Please design the front of a control cabinet that also carries the operator's panel. Origin: lower left corner seen from the front. The cabinet is 422 wide between its side sheets and 193.5 high under its lid.

- Floor: an aluminium plate 9.5 thick, from 11 to 20.5 up, butts against the back. It has M5 threads in its edge at x = 33.5, 143.5 and 283.5.
- Side sheets: M4 screws at heights 40 and 140, each end.
- Lid: M4 screws from above at x = 43.5 and 353.5.
- Panel arm: a bracket on the front, with M6 screws at x = 358.5, heights 80, 105 and 130; its lower edge is at 36. The panel weighs 5 kg and swings, up to 0.4 m out or 0.27 m to the right of the screws; people lean on it with 100 N.
- Two M25 conduit fittings at height 167, x = 348.5 and 393.5.

We need 30 a year.

A thin folded front would need brackets for the arm and flanges for the sheets. A plain 9.5 mm aluminium plate does both jobs, because its edges are thick enough to tap. It is cut by laser to 422 x 193.5, then drilled and tapped.

The arm brings up to (50 + 100) x 0.4 = 60 N m. Shared over three screws about the bracket's lower edge, the top one pulls with about 360 N. Swung to the right, the panel twists the bracket with 150 x 0.27 = 40 N m, or 800 N across each outer screw. M6 threads through the full thickness carry both.

Six M4 holes, 10 mm deep, go into the top and end edges for the lid and side sheets. The floor plate's three screws pass through from the front and are countersunk, so nothing stands proud.

The conduit holes are 25.5 mm. 19.5 mm of plate stays between them and about 14 mm above, enough for the fittings' lock nuts to bear on.

CAD program (FreeCAD, mm):

```python
"""Front wall, lying on its back: x to the right, y up, z out to the front.

x = 0 is 263.5 to the right of the lower left corner, y = 0 is at that corner.
The z heights among the constants are 1750 more than the heights above it.
"""

import FreeCAD as App
import Part
from FreeCAD import Vector

T1 = 1.52
T10 = 9.53
PITCH = {3: 0.5, 4: 0.7, 5: 0.8, 6: 1, 8: 1.25, 10: 1.5, 12: 1.75}
CLEAR = {3: 3.4, 4: 4.5, 5: 5.5, 6: 6.6, 8: 9, 10: 11, 12: 13.5}
CROSS_TOP = 1745
RAIL_H = 16
HEAD_X = (-265, 160)
HEAD_Z = (1750, 1945)
PLATE_Z = CROSS_TOP + RAIL_H
PLATE_X = (HEAD_X[0] + T1, HEAD_X[1] - T1)
WALL_SCREWS_X = (-230, -120, 20)
LID_SCREWS_X = (-220, 90)
SIDE_SCREWS_Z = (1790, 1890)
EDGE_Z = PLATE_Z + T10 / 2
PENDANT_BOLTS = [(95, z) for z in (1830, 1855, 1880)]
CONDUIT_HOLE = 25.5
CONDUITS = [(130, 1917), (85, 1917)]
UP = Vector(0, 0, 1)
LEFT = Vector(-1, 0, 0)
RIGHT = Vector(1, 0, 0)
BACK = Vector(0, 1, 0)


def level(spots, z):
    return [(u, v, z) for u, v in spots]


def drill(shape, way, spots, d, depth):
    """Holes into the face that looks along way."""
    return shape.cut([Part.makeCylinder(d / 2, depth, Vector(*p), way * -1) for p in spots])


def tap(shape, way, spots, m, depth):
    """Blind threads, with the core hole two pitches deeper."""
    shape = drill(shape, way, spots, m, depth)
    return drill(shape, way, spots, round(m - PITCH[m], 1), depth + 2 * PITCH[m])


def sink(shape, way, spots, m, depth):
    """Clearance holes with the countersink of ISO 10642."""
    shape = drill(shape, way, spots, CLEAR[m], depth)
    return shape.cut([
        Part.makeCone(1.12 * m + 0.03, 0.2, 1.12 * m - 0.17, Vector(*p), way * -1)
        for p in spots
    ])


def through(shape, spots, d, t):
    return drill(shape, UP, level(spots, t), d, t)


WALL_H = HEAD_Z[1] - T1 - HEAD_Z[0]


def wall_features():
    shape = Part.makeBox(PLATE_X[1] - PLATE_X[0], WALL_H, T10, Vector(PLATE_X[0], 0, 0))
    shape = tap(shape, BACK, [(x, WALL_H, T10 / 2) for x in LID_SCREWS_X], 4, 10)
    for way, x in ((LEFT, PLATE_X[0]), (RIGHT, PLATE_X[1])):
        shape = tap(shape, way, [(x, z - HEAD_Z[0], T10 / 2) for z in SIDE_SCREWS_Z], 4, 10)
    return shape


def on_wall(spots):
    return [(x, z - HEAD_Z[0]) for x, z in spots]


wall = wall_features()
wall = sink(wall, UP, level(on_wall([(x, EDGE_Z) for x in WALL_SCREWS_X]), T10), 5, T10)
wall = through(wall, on_wall(PENDANT_BOLTS), 6, T10)
wall = through(wall, on_wall(CONDUITS), CONDUIT_HOLE, T10)

result = wall
Part.show(result)
```
